- Closes the service opening in a robot's rear panel, through which cable plugs are reached, and lets warm air out of the base.
- Datum: centre of the opening, on the panel's outer face.
- Opening: 180 mm wide, 64 mm high, corners R3.
- The panel has M3 nuts at x = ±91, y = ±38.
- The panel is flat for 176 mm to either side, 53 mm upwards and 84 mm downwards.
- No hole may pass a 4 mm rod.
- Hands touch both faces and all edges when it is off.
- Indoors, wiped with disinfectant. No load beyond handling.
- 1,000 a year.

Mostly this part is holes: 180 vents and four for screws. A turret punch makes each round hole in one stroke, so I punch it from 1.2 mm steel sheet and leave it flat, with no bends.

At 192 x 86 mm it overlaps the opening by 6 mm at the sides and 11 mm above and below, which covers the nuts. The screw holes are 3.6 mm.

The vents are 3 mm, under the 4 mm limit, in 36 columns and 5 rows at 5 mm pitch, so 2 mm of metal stays between them. They form a band in the lower half. The panel covers a sliver of the lowest row, and about 1,240 mm² stays open. The edges of both faces are broken by 0.2 mm, since hands hold it, and it is painted. That break doesn't reach the short edges through the sheet, which at square corners would be sharp enough to scratch a hand, so the four outer corners are rounded to R3. This still covers the nuts.

The part in CadQuery (millimetres):

```python
"""Vented hatch."""

import cadquery as cq

SKIN = 1.2
EDGE_BREAK = 0.2  # brushed onto the cut edges of sheets and tubes that hands meet and that are too large to tumble
HATCH_W = 192
HATCH_H = 86
HATCH_R = 3  # no sharp corners where hands hold it
VENT_D, VENT_PITCH, VENT_COUNT, VENT_Y = 3, 5, (36, 5), -21

HATCH_SCREWS = [(s * (HATCH_W / 2 - 5), t * (HATCH_H / 2 - 5)) for s in (-1, 1) for t in (-1, 1)]

hatch = (
    cq.Workplane("XY")
    .box(HATCH_W, HATCH_H, SKIN, centered=(True, True, False))
    .edges("|Z")
    .fillet(HATCH_R)
    .faces(">Z")
    .workplane(origin=(0, 0, SKIN))
    .pushPoints(HATCH_SCREWS)
    .circle(1.8)
    .cutThruAll()
    .faces(">Z")
    .workplane(origin=(0, VENT_Y, SKIN))
    .rarray(VENT_PITCH, VENT_PITCH, *VENT_COUNT)
    .circle(VENT_D / 2)
    .cutThruAll()
    .faces("|Z")
    .edges()
    .chamfer(EDGE_BREAK)
)

result = hatch
```
